Scale must be kept from getting under a carriage that slides along a machine bed. The gap to close lies below the carriage's long edge, which is 25 mm thick and 910 mm long between two end flanges that stand 5 mm proud of it; the bed's surface is 41 mm below the carriage's underside and must never be touched. M5 threads lie along the middle of the edge at −410, −127, −43 and 350 mm from mid-length, and on one side of the machine the middle two also hold a 0.4 kg oil distributor. There is oil mist, and people lean over the edge. Two sides on 60 machines make 120 a year.

A flat strip is enough, laser-cut from 2 mm stainless 304, which needs no paint that scale could chip. At 2 mm it lies inside the 5 mm that the end flanges stand proud.

Its height is 63 mm: the full edge of the carriage, then down to 3 mm above the bed. That closes most of the gap and still can't rub. Its length is 909 mm, so it slips between the flanges with 0.5 mm at each end.

Four 5.5 mm holes meet the carriage's threads, and the middle two serve the distributor as well. There are no others: any further hole would meet the plain edge of the carriage, hold nothing, and only gather oil and scale. Corners are rounded to 2 mm and the outline's edges broken by 0.3 on both faces, because hands touch them. The rims of the four screw holes stay as cut, since screw heads or the distributor cover them.

CAD program (CadQuery, mm):

```python
"""Skirt."""

import cadquery as cq

CLEAR = 5.5  # M5
EDGE_BREAK = 0.3  # on the cut edges of large sheets, plates and sections

GUIDE_HEIGHT = 45  # size 30
GUIDE_SHOULDER = 4  # height of the datum wall that the rail is pushed against
BED_TOP = 680
CARRIAGE_L = 910
CARRIAGE_T = 25
CARRIAGE_Z = BED_TOP - GUIDE_SHOULDER + GUIDE_HEIGHT
CARRIAGE_TOP = CARRIAGE_Z + CARRIAGE_T
SKIRT_T, SKIRT_Z, EDGE_Z = 2, (BED_TOP + 3, CARRIAGE_TOP), CARRIAGE_Z + CARRIAGE_T / 2
SKIRT_GAP = 0.5  # to the carriage flange at each end
SKIRT_SCREWS = [(-410, 0), (350, 0)]
DISTRIBUTOR_X = -85
SKIRT_MID_SCREWS = [(DISTRIBUTOR_X - 42, 0), (DISTRIBUTOR_X + 42, 0)]

sheet = (
    cq.Workplane("XZ")
    .center(0, sum(SKIRT_Z) / 2 - EDGE_Z)
    .rect(CARRIAGE_L - 2 * SKIRT_GAP, SKIRT_Z[1] - SKIRT_Z[0])
    .extrude(SKIRT_T)
    .edges("|Y")
    .fillet(2)
    .faces("<Y or >Y")
    .edges()
    .chamfer(EDGE_BREAK)
)

holes = (
    cq.Workplane("XZ")
    .pushPoints(SKIRT_SCREWS + SKIRT_MID_SCREWS)
    .circle(CLEAR / 2)
    .extrude(SKIRT_T)
)

result = sheet.cut(holes)
```
